The owner of a floor robot opens this lid to empty the dust box and change its filter. Datum: the opening's left front inside corner at the box's rim; x right, y to the rear, z up. Sizes in mm.

- Opening 86.9 x 87.2. The front wall is 1.8 thick.
- That wall has two beads outside, 8 wide, at x = 16.7 and 52.7. They stand out 0.65, with their lower faces at z = -10.6.
- A foam band 3 x 3 seals the lid and should be squeezed by about 30%.
- Press an upright filter against its seal on the left wall. Its free face is at x = 9, y = 3.7 to 65.2, top edge at z = -5.6.
- A fixed part passes at z = 2.4. Below z = -11.6 only 2.0 is free ahead of the front wall.
- A fixed cover, 2.0 thick, lies at rim height to the right of x = 86.9, behind y = 88.1 and, from y = 75.2 to the rear, to the left of x = -1.8. So the lid can bear on the left, front and rear walls only.
- Suction pulls the lid down with up to 6 kPa.
- Opens by hand, without tools.
- 100,000 a year.

Suction helps to close this lid, so its catches need only hold it while the box is carried. ABS, the usual choice for light snap fits, is moulded into a plate 2 mm thick. The fixed cover leaves its right edge without a seat. At 6 kPa over an 87 mm span, a bare plate with one edge free sees about 0.67 x 0.006 x 87² / 2² = 7.6 MPa, a fifth of what ABS bears, and the rim stiffens that edge.

A rim 5.2 mm deep stands 2.1 mm inside the opening, which squeezes the 3 mm foam by 30%. A shallow step with 0.25 mm of play centres the lid and backs the foam.

Two hooks, 8 mm wide and 1.25 mm thick, reach down outside the front wall and catch 0.7 mm under the beads. The strain is 1.5 x 1.25 x 0.7 / 10.65² = 1.2%. Their holding faces slope, so each lets go at an estimated 11 N. Each hook hangs from a small tab, which reaches 2.6 mm past the wall and gives a fingernail some hold. Nothing catches the rear edge, which only the foam's grip keeps down; tip a full box over to try it before the mould is cut.

Two fins with sloped tips slide down behind the filter, reach 4.5 mm past its top edge and wedge it against its seal.

CAD program (build123d, mm):

```python
"""Dust lid. A plate with a plug rim, two snap hooks, and two fins that wedge the filter on its seal.
The origin lies on the floor under the robot's centre, with y forward; the brief's datum is at (-34.7, -43.8, 63.6), and its y runs the other way."""

import math
from build123d import *

WALL = 2  # housings
DRAFT = 0.6  # degrees
SHUT_OFF = 3  # degrees, of edges along which the halves of a mould shut on each other
SIDES = (1, -1)  # right, left
BOX_Z = 9
BOX_TOP_Z = 65.6
BOX_WALL = 1.8
BOX_X = (-36.5, 106)
BOX_FRONT_Y = -42
DUST_X = 52.2
TUB_TOP_Z = BOX_TOP_Z - WALL
DUST_LID_REAR_Y = -131
PLUG_RIM_Z = 58.4
SEAL_GAP = 2.1
FOAM_GAP = 1
FILTER_Y, FILTER_Z, FILTER_T = (-109, -47.5), (BOX_Z + BOX_WALL, 58), 8
LID_CATCH_X, LID_CATCH_Z = (-18, 18), 53
ADD, CUT, KEEP = Mode.ADD, Mode.SUBTRACT, Mode.INTERSECT


def poly(points, r=0):
    area = sum(a[0] * b[1] - a[1] * b[0] for a, b in zip(points, [*points[1:], points[0]]))
    with BuildSketch() as outline:
        Polygon(*(points if area > 0 else points[::-1]), align=None)
        if r:
            fillet(outline.vertices(), r)
    return outline.sketch


def rect(x0, x1, y0, y1, r=0):
    return poly([(x0, y0), (x1, y0), (x1, y1), (x0, y1)], r)


def pads(w, h, *centres, r=0):
    with BuildSketch() as outline:
        with Locations(*(centres or [(0, 0)])):
            RectangleRounded(w, h, r) if r else Rectangle(w, h)
    return outline.sketch


def pull(outline, start, end, mode=ADD, axis="z", draft=None, place=Location(), r=0):
    """Extrudes an outline along an axis from start, where it is widest, to end, whose edges r rounds. Faces over 3 long get draft.
    The outline's coordinates are (x, y) along z, (y, z) along x, and (x, z) along y."""
    plane, sign = {"z": (Plane.XY, 1), "x": (Plane.YZ, 1), "y": (Plane.XZ, -1)}[axis]
    length = sign * (end - start)
    taper = draft if draft is not None else DRAFT if abs(length) > 3.01 else 0
    solids = extrude(outline, abs(length), dir=(0, 0, 1), taper=taper, mode=Mode.PRIVATE).solids()
    if r:
        solids = [s.fillet(r, s.faces().sort_by(Axis.Z)[-1].edges()) for s in solids]
    add([place * plane.offset(sign * start).location * (s if length > 0 else s.mirror(Plane.XY)) for s in solids], mode=mode)


def straight(outline, start, end, mode=ADD, axis="z", place=Location()):
    """The same without draft."""
    pull(outline, start, end, mode, axis, 0, place)


def hook_window(sizes, back=0):
    wide, _, high, barb, _, ramp = sizes
    return rect(-wide / 2, wide / 2, -barb - 0.4 - (high + ramp) * SHUT_LEAN, back)


def snap_hook(sizes, place):
    """A tapered arm that stands on z = 0 with its barb toward -y, and the window in the plate through which the barb is moulded.
    A barb whose holding face rises by ramp lets go at a firm pull."""
    wide, thick, high, barb, plate, ramp = sizes
    lean, top = high * LEAN, high + ramp + 2.6
    with BuildPart() as hook:
        straight(poly([(0, 0), (-lean, high), (-barb, high + ramp), (-barb, high + ramp + 0.5), (0.2, top), (thick - 2 * lean, top), (thick, 0)]), -wide / 2, wide / 2, axis="x")
        pull(pads(wide, 4 * thick), 0, top, KEEP, draft=SHUT_OFF)
    add(place * hook.part)
    straight(hook_window(sizes), -plate, 0, CUT, place=place)


LEAN, SHUT_LEAN = math.tan(math.radians(DRAFT)), math.tan(math.radians(SHUT_OFF))
LID_HOOK = (8, 1.25, TUB_TOP_Z - LID_CATCH_Z + 0.05, 0.85, WALL, 0.7)  # 11 N each to let go
LID_HOOKS = [Pos(x, BOX_FRONT_Y + 0.8, TUB_TOP_Z) * Rot(Y=180) for x in LID_CATCH_X]
FILTER_X = BOX_X[0] + BOX_WALL + (TUB_TOP_Z - FILTER_Z[0]) * LEAN + FOAM_GAP  # at its foot; it leans with the wall


def dust_opening(inset=0):
    with BuildSketch() as opening:
        add(rect(BOX_X[0] + BOX_WALL + inset, DUST_X - inset, DUST_LID_REAR_Y + inset, BOX_FRONT_Y - BOX_WALL - inset))
        fillet(opening.vertices().group_by(Axis.Y)[-1], max(3 - inset, 0.5))
    return opening.sketch


back = FILTER_X + FILTER_T - (TUB_TOP_Z - FILTER_Z[0]) * LEAN
fins, low = [(back + 3, y + s * 9) for y, s in zip(FILTER_Y, SIDES)], FILTER_Z[1] - 4.5
with BuildPart() as lid:
    straight(rect(BOX_X[0] + 0.3, DUST_X - 0.25, DUST_LID_REAR_Y - 0.6, BOX_FRONT_Y, 1) + pads(14, 5.2, *[(x, BOX_FRONT_Y) for x in LID_CATCH_X]), TUB_TOP_Z, BOX_TOP_Z)
    for place in LID_HOOKS:
        snap_hook(LID_HOOK, place)
    pull(dust_opening(SEAL_GAP), TUB_TOP_Z, PLUG_RIM_Z)
    straight(dust_opening(0.25), TUB_TOP_Z, TUB_TOP_Z - 2)  # centres the lid and backs the seal
    pull(dust_opening(SEAL_GAP + 1.4), PLUG_RIM_Z, TUB_TOP_Z, CUT)
    pull(pads(6, 1.4, *fins), TUB_TOP_Z, low)
    straight(poly([(back - 0.2, low + 3.4), (back + 1.8, low), (back - 0.2, low)]), *FILTER_Y, CUT, "y")

result = lid.part
```
